- Grips a drone's landing-leg tube in its end fitting, so that a bent leg can be changed with one small key.
- The tube, 22 across, stands in a round nose of 26 outside diameter. The nose is slit right across, 1.5 wide and 17 deep from its end.
- This part goes round the nose. A shoulder lies 24 or more from the nose's end.
- Landing loads go through the tube's end into the fitting's floor. What remains is about 5 N of pull in flight, and the tube must neither turn nor rattle.
- Grass, dust and vibration.
- Eight on each aircraft, 240 a year.

The job is to close a slit nose evenly and hold it closed under vibration. A ring with one screw does that, milled from 6061-T6 in a single outline.

The ring has a 26 mm bore and a 2.5 mm wall, thin enough to follow the nose as it closes. It is 10 mm wide, so it fits wholly over the 17 mm slit, where the nose can give. A 3.2 mm gap in the ear leaves the ring travel to tighten.

An M3 screw crosses the ear 19 mm from the axis. There its head clears the ring and the ear's rounded root. One side of the ear is drilled through and the other tapped, so there is no loose nut to drop in the grass. The pull is small, so one screw is enough. Medium thread locker keeps vibration from backing it out, and still lets the small key undo it; it is put on afresh each time a leg is changed.

CAD program (OpenSCAD, mm):

```openscad
// Pinch collar.

$fn = 96;

M3_CLEAR = 3.4;
NOSE_D = 26;
COLLAR_W = 10;
COLLAR_SCREW = 19;
BACK = [-90, 0, 0];
FRONT = [90, 0, 0];
eps = 0.01;

module drill(d, at, way, depth) {
    translate(at)
        rotate(way)
            cylinder(d = d, h = depth + eps);
}

module profile() {
    difference() {
        // round the inner corners where the ears meet the ring
        offset(r = -3.2)
            offset(delta = 3.2)
                union() {
                    circle(NOSE_D / 2 + 2.5);
                    translate([0, -7])
                        square([COLLAR_SCREW + 4.5, 14]);
                }
        circle(d = NOSE_D);
        translate([0, -3.2 / 2])
            square([NOSE_D, 3.2]);
    }
}

difference() {
    linear_extrude(COLLAR_W, center = true)
        profile();
    drill(M3_CLEAR, [COLLAR_SCREW, 0, 0], BACK, 7);
    drill(3, [COLLAR_SCREW, 0, 0], FRONT, 7);
}
```
